On our microscope the focus block slides up and down a pillar and is clamped by hand. Design the stop at the top that keeps it from coming off. Fingers must be able to remove it when the block has to be taken off for service.

Measure from the pillar's top face, on its axis. That face is 16 mm across and has an M8 thread 14 mm deep. Below it the pillar widens to 18.96 mm. The block's bore is 19 mm, with a flat face round it that meets the stop.

If someone lifts the microscope by its arm with the clamp slack, the stop is loaded; allow the full 42 N. The focus rack passes 22 mm in front of the axis, so stay inside that. Wiping with 70% ethanol is normal. 3,000 a year.

To catch a block with a 19 mm bore, the cap must be wider than the pillar. I make it 21.5 mm, which overlaps the block by 1.25 mm all round. That ring has about 79 mm², so 42 N presses on it with 42 / 79 = 0.5 MPa. With a radius of 10.75 mm the cap stays well clear of the rack.

An M8 stud in one piece with the head screws into the pillar. It is 11 mm long, so it ends 3 mm before the thread does and the head seats first. Under the head the stud is relieved to 6.3 mm for 2 mm. Without that, the thread's run-out would hold the head off the pillar.

The head is only 3 mm high, so its rim is knurled to give fingers a grip.

Head, relief and thread are all round, so the cap is turned from aluminium 6061-T6. It is left unpainted, as a knurl would soon shed paint.

CAD program (CadQuery, mm):

```python
"""Pillar cap."""

import math

import cadquery as cq

CAP_D = 21.5
CAP_H = 3
CAP_STUD = 11


def spin(*points):
    """Revolves a half section of (diameter, z) points about z."""
    return (
        cq.Workplane("XZ")
        .polyline([(d / 2, z) for d, z in points])
        .close()
        .revolve(360, (0, 0, 0), (0, 1, 0))
    )


def knurl(d, start, end, count):
    return (
        cq.Workplane("XY", origin=(0, 0, start))
        .polarArray(d / 2, 0, 360, count)
        .polygon(4, 0.35 * math.sqrt(2))
        .extrude(end - start)
    )


cap = spin((0, CAP_H), (CAP_D - 0.8, CAP_H), (CAP_D, CAP_H - 0.4), (CAP_D, 0), (6.3, 0), (6.3, -2), (8, -2), (8, 1 - CAP_STUD), (6, -CAP_STUD), (0, -CAP_STUD))
cap = cap.cut(knurl(CAP_D, 0, CAP_H, 60))

result = cap
```
